Two of these are needed a year, one for each solar panel drive on a satellite. The part takes torque from a strain wave reducer's cup and drives a large gear. Distances are along its axis from the cup's seat.

- Cup: bore 11 mm, boss 27.2 mm across and 3.6 mm thick, six M3 clearance holes at radius 9.5 mm.
- Bearing 20 x 32 x 7 from 10 to 17 mm, fitted from the gear's side; bearing 10 x 22 x 6 from 48 to 54 mm. Both inner rings turn with the part.
- Mating gear: 115 teeth, module 1, profile shift -0.3, hard-anodised aluminium, from 34 to 46 mm, at 65 mm centres. The ratio is 115:15.
- Torque: 9.1 N·m at stall.
- Greased, in a sealed case, for two years without service.

At 9.1 N·m the teeth push with 9.1 / 0.0075 = 1.2 kN, on a pinion of only 15 teeth. I cut teeth and shaft from one piece of 42CrMo4: a separate pinion would have little metal left round a bore and key. It is turned, hobbed, induction-hardened, then ground on its journals.

Fifteen unshifted teeth would be undercut. A shift of +0.3 avoids that and matches the gear's -0.3 at 65 mm centres. The teeth are 14 mm wide, 1 mm past the gear at each end, so small axial errors lose no contact.

The tooth tips measure 17.6 mm, so the 20 mm bearing slides over them to its seat. Journals of 20.01 and 10.006 mm give the turning inner rings a light press. A 10.98 mm spigot centres the cup, and six M3 threads in a 27.2 mm flange hold it.

The model, in CadQuery:

```python
"""Pinion shaft. The cup's seat lies at z = -58, and the gear is on its +z side."""

import math
import cadquery as cq

PITCH = {3: 0.5, 4: 0.7, 5: 0.8, 6: 1, 8: 1.25}
K5 = {10: 0.006, 20: 0.01}  # a ground journal's interference in a small bearing
WHEEL_BEARING = (20, 32, 7)
SMALL_JOURNAL_R = (WHEEL_BEARING[0] + K5[WHEEL_BEARING[0]]) / 2
GEAR_MODULE = 1
PINION_TEETH = 15
GEAR_SHIFT = 0.3
BACKLASH = 0.08
TIP_BEARING = (10, 22, 6)
LID_T = 10
TIP_JOURNAL_R = (TIP_BEARING[0] + K5[TIP_BEARING[0]]) / 2
PINION_Z = -25
PINION_W = 14
PINION_SHAFT = [(0, -61), (5.49, -61), (5.49, -58), (13.6, -58), (13.6, -50), (11.5, -50), (11.5, -48), (SMALL_JOURNAL_R, -48), (SMALL_JOURNAL_R, -41), (6.25, -41), (6.25, -LID_T), (TIP_JOURNAL_R, -LID_T), (TIP_JOURNAL_R, -4.2), (0, -4.2)]
OUTSIDE_CORNERS = [PINION_SHAFT[i] for i in (1, 3, 4, 6, 8, 10, 12)]
SPLINE_Z = -79.4
CUP_L = 21.4
CUP_SCREW_R = 9.5


def polar(r, angle):
    return r * math.cos(math.radians(angle)), r * math.sin(math.radians(angle))


def is_outside_corner(edge):
    place = (edge.radius(), edge.Center().z)
    return any(math.dist(place, corner) < 1e-3 for corner in OUTSIDE_CORNERS)


def tapped(size, depth):
    """A ring of threads under the joint face; each is drilled three pitches deeper."""
    screws = cq.Workplane("XY", origin=(0, 0, SPLINE_Z + CUP_L)).polarArray(CUP_SCREW_R, 0, 360, 6)
    drilled = screws.circle((size - PITCH[size]) / 2).extrude(depth + 3 * PITCH[size])
    return screws.circle(size / 2).extrude(depth).union(drilled)


def gear_outline(teeth, shift, z):
    """Involute teeth of 20 degrees, the first on the x axis."""
    pressure, pitch_r = math.radians(20), GEAR_MODULE * teeth / 2
    base_r, root_r, tip_r = pitch_r * math.cos(pressure), pitch_r + GEAR_MODULE * (shift - 1.25), pitch_r + GEAR_MODULE * (shift + 1)
    thickness = GEAR_MODULE * (math.pi / 2 + 2 * shift * math.tan(pressure)) - BACKLASH

    def half_angle(r):
        roll = math.acos(min(base_r / r, 1))
        return math.degrees(thickness / (2 * pitch_r) + math.tan(pressure) - pressure - math.tan(roll) + roll)

    radii = (root_r, (root_r + tip_r) / 2 if root_r > base_r else pitch_r, tip_r)
    outline = cq.Workplane("XY", origin=(0, 0, z)).moveTo(*polar(root_r, -half_angle(root_r)))
    for k in range(teeth):
        middle = k * 360 / teeth
        rising = [polar(r, middle - half_angle(r)) for r in radii]
        falling = [polar(r, middle + half_angle(r)) for r in radii[::-1]]
        if k:
            outline = outline.lineTo(*rising[0])
        outline = (
            outline.threePointArc(rising[1], rising[2])
            .lineTo(*falling[0])
            .threePointArc(falling[1], falling[2])
        )
    return outline.close()


shaft = (
    cq.Workplane("XZ")
    .polyline(PINION_SHAFT)
    .close()
    .revolve(360, (0, 0, 0), (0, 1, 0))
    .edges("%CIRCLE")
    .filter(is_outside_corner)
    .chamfer(0.3)
)
gear = gear_outline(PINION_TEETH, GEAR_SHIFT, PINION_Z).extrude(PINION_W)

result = shaft.union(gear).cut(tapped(3, 5.5))
```
